Each of a drone's two tail panels plugs onto its tail cone by two rods, and this is the front one, which stays in the panel when that is taken off. Measured along the rod from the aircraft's middle line, the cone's bore runs from 12 to 48 mm and the panel's can run on to 118 mm; both are made to suit the rod, up to 11 mm across. A 4 mm lock screw comes from ahead at 21 mm and must hold the panel on by entering the rod. Assume that all of the panel's air load, 25 N at 160 mm beyond the joint, falls on this rod; 300 rods are needed a year.

Bending at the joint sets the size: 25 N × 160 mm = 4 N·m. A drawn 7075-T6 tube, 8 mm across with a 1 mm wall, has a section modulus of 34.4 mm³ and sees 116 MPa, about a quarter of its yield stress. A solid rod would more than double the mass for strength that isn't needed.

Sawn tube needs only one further operation, a hole, before it is anodised.

The rod is 98 mm long. It fills the cone's 36 mm bore and reaches 62 mm into the panel, where it is bonded.

The hole is 4.3 mm across, 9 mm from the inner end, and goes through the front wall only. The lock screw enters there and presses on the far wall. That takes up the play in the cone, and the hole's edge keeps the panel from sliding off.

CAD program (CadQuery, mm):

```python
"""Front tail rod. z runs outward from its inner end, 12 mm from the aircraft's middle line; -x points ahead."""

import cadquery as cq

TAIL_RODS = ((1015, 110), (1086, 260))
TAIL_ROD_D = 8
TAIL_ROD_START = 12
LOCK_Y = 21
LOCK_HOLE = 4.3


def tube(d, wall, length):
    return cq.Workplane("XY").circle(d / 2).circle(d / 2 - wall).extrude(length)


peg = tube(TAIL_ROD_D, 1, TAIL_RODS[0][1] - TAIL_ROD_START)
lock_hole = (
    cq.Workplane("YZ", origin=(0, 0, LOCK_Y - TAIL_ROD_START))
    .circle(LOCK_HOLE / 2)
    .extrude(-TAIL_ROD_D)
)

result = peg.cut(lock_hole)
```
